Between the two planetary stages of an air motor's reducer, one part takes the first stage's output and is the centre gear of the second. Positions run rearward from the rear face of the second stage's carrier.

- Second-stage carrier: a disc 5 mm thick with a 5 mm centre hole, turning at about a fifth of this part's speed.
- Planets: three, 21 teeth, module 0.6, 20°, on a 10.8 mm radius, from 0.2 to 7.7.
- Ring gear: 57 teeth. Stage ratio 4.8 to 1.
- First-stage carrier: a disc at 9 to 14, which must drive this part and be able to slide on it.
- The motor's shaft starts at 14.3. The first stage's planets start at 14.2 and reach in to 3.9 mm from the axis.
- Torque at stall 2.33 N m (the motor's 0.486 N m × 4.8, before losses); speed 1,230 rpm.
- Greased; 300 a year.

The ratio and the ring gear settle 15 teeth of module 0.6, 10.2 mm over the tips. What remains is how to drive the gear and hold it central.

The teeth simply run on to the rear end, 13.7 mm in all. The planets use the front part, and the first carrier fits over the same teeth at the rear as on a spline. One pass of the hob makes both, and there is no separate joint.

At the front a ground pilot, 4.95 mm across and 4.3 mm long, runs in the second carrier's hole. The three planets centre the gear as well. The shoulder behind the pilot stands 0.3 mm off the carrier, and the rear end 0.2 mm off the first stage's planets and 0.3 mm off the motor's shaft.

At stall each planet takes 2.33 N m / 4.5 mm / 3 = 173 N, or about 173 / (7.5 × 0.6 × 0.29) = 133 MPa at the root. Small teeth at this speed wear first, so the steel is 16MnCr5 with a 0.2 mm hard case.

The part in build123d (millimetres):

```python
"""Sun gear. Its z runs rearward from the pilot's front end, 4 mm in front of the second carrier's rear face.

A name that ends in _Z is a station along the whole tool, where that rear face lies at 115.
"""

import math
from collections import namedtuple
from build123d import *

Teeth = namedtuple("Teeth", "module count")
Bearing = namedtuple("Bearing", "bore d width")


def contour(origin, *corners, bore=False):
    """A turned outline from front to rear as (radius, z, signed radius of the arc that ends there, or 0).
    A corner is (diameter, station), and may add a chamfer, or a corner radius as a negative number."""
    spots = [Vector(c[0] / 2, c[1] - origin) for c in corners]
    across = Vector(1 if bore else -1, 0)
    around = [spots[0] + across, *spots, spots[-1] + across]
    points = []
    for corner, before, at, after in zip(corners, around, spots, around[2:]):
        size = corner[2] if len(corner) > 2 else 0
        back, on = (before - at).normalized(), (after - at).normalized()
        leg = size if size >= 0 else -size / math.tan(math.radians(back.get_angle(on)) / 2)
        arc = 0 if size >= 0 else math.copysign(size, back.cross(on).Z)
        points += [(at + back * leg, 0), (at + on * leg, arc)] if size else [(at, 0)]
    return [(round(p.X, 4), round(p.Y, 4), arc) for p, arc in points]


def polar(radius, *angles):
    return [(radius * math.cos(math.radians(a)), radius * math.sin(math.radians(a))) for a in angles]


CARRIER_BEARING = Bearing(15, 28, 7)  # 6902
SUN = Teeth(0.6, 15)
PRESSURE_ANGLE, BACKLASH, INNER_ADDENDUM = 20, 0.04, 0.9  # backlash on each wheel


def tip_d(teeth):
    return teeth.module * (teeth.count + 2)


def pilot_d(teeth):
    """The bore that inner teeth are broached from."""
    return round(teeth.module * (teeth.count - 2 * INNER_ADDENDUM), 1)


CARRIER_BEARING_Z = 95
CARRIER_T = 5
CARRIER_SHOULDER_Z = CARRIER_BEARING_Z + 2 * CARRIER_BEARING.width
CARRIER_DISC_Z = (CARRIER_SHOULDER_Z + 1, CARRIER_SHOULDER_Z + 15)  # output stage, input stage
SUN_PILOT_D, SUN_Z, SUN_TEETH_Z, SUN_END_Z = 5, 111, 115.3, CARRIER_DISC_Z[1] + CARRIER_T
SUN_OUT = contour(SUN_Z, (SUN_PILOT_D - 0.05, SUN_Z, 0.4), (SUN_PILOT_D - 0.05, SUN_TEETH_Z), (tip_d(SUN), SUN_TEETH_Z, 0.3), (tip_d(SUN), SUN_END_Z, 0.3))


def half_section(outside, inside=None):
    """The face that is revolved about z: between an outer contour and a bore's, or the axis."""
    inside = inside or [(0, outside[0][1], 0), (0, outside[-1][1], 0)]
    with BuildSketch(Plane.XZ) as section:
        with BuildLine():
            for side in (outside, inside):
                for a, b in zip(side, side[1:]):
                    RadiusArc(a[:2], b[:2], b[2]) if b[2] else Line(a[:2], b[:2])
            for end in (0, -1):
                Line(outside[end][:2], inside[end][:2])
        make_face()
    return section.sketch


def flank(teeth, inner=False):
    """(radius, half angle of the tooth) at the root, and at foot, middle and tip of the involute. An inner gear is cut by such a tooth."""
    pitch_r, alpha = teeth.module * teeth.count / 2, math.radians(PRESSURE_ANGLE)
    base_r = pitch_r * math.cos(alpha)
    root_r = pilot_d(teeth) / 2 - 0.1 if inner else pitch_r - 1.25 * teeth.module
    tip_r = pitch_r + (1.2 if inner else 1.1) * teeth.module  # an outer tooth is cut off by its blank
    thickness = math.pi * teeth.module / 2 + (BACKLASH if inner else -BACKLASH)

    def half(r):
        roll = math.acos(min(base_r / r, 1))
        return math.degrees(thickness / 2 / pitch_r + math.tan(alpha) - alpha - math.tan(roll) + roll)

    foot_r = max(root_r, base_r)
    return [(r, half(r)) for r in sorted({root_r, foot_r, 0.6 * foot_r + 0.4 * tip_r, tip_r})]


def toothed(teeth, z, inner=False):
    """The outline of a gear at height z, with a tooth on +x."""
    side, step = flank(teeth, inner), 360 / teeth.count
    rising, falling = ([polar(r, sense * half)[0] for r, half in side] for sense in (-1, 1))
    with BuildLine(mode=Mode.PRIVATE) as tooth:
        for points in (rising, falling):
            ThreePointArc(*points[-3:])
            if len(points) > 3:
                Line(*points[:2])
        Line(rising[-1], falling[-1])
        Line(falling[0], polar(side[0][0], step - side[0][1])[0])
    rim = Wire([edge.rotate(Axis.Z, k * step) for k in range(teeth.count) for edge in tooth.edges()])
    with BuildSketch(Plane.XY.offset(z)) as outline:
        add(Face(rim))
    return outline.sketch


def tooth_gaps(teeth, z):
    """What the hob takes away."""
    with BuildSketch(Plane.XY.offset(z)) as gaps:
        Circle(tip_d(teeth) / 2 + 1)
        add(toothed(teeth, 0), mode=Mode.SUBTRACT)
    return gaps.sketch


with BuildPart() as sun:
    revolve(half_section(SUN_OUT), Axis.Z)
    extrude(tooth_gaps(SUN, SUN_TEETH_Z - SUN_Z), SUN_END_Z - SUN_TEETH_Z, mode=Mode.SUBTRACT)

result = sun.part
```
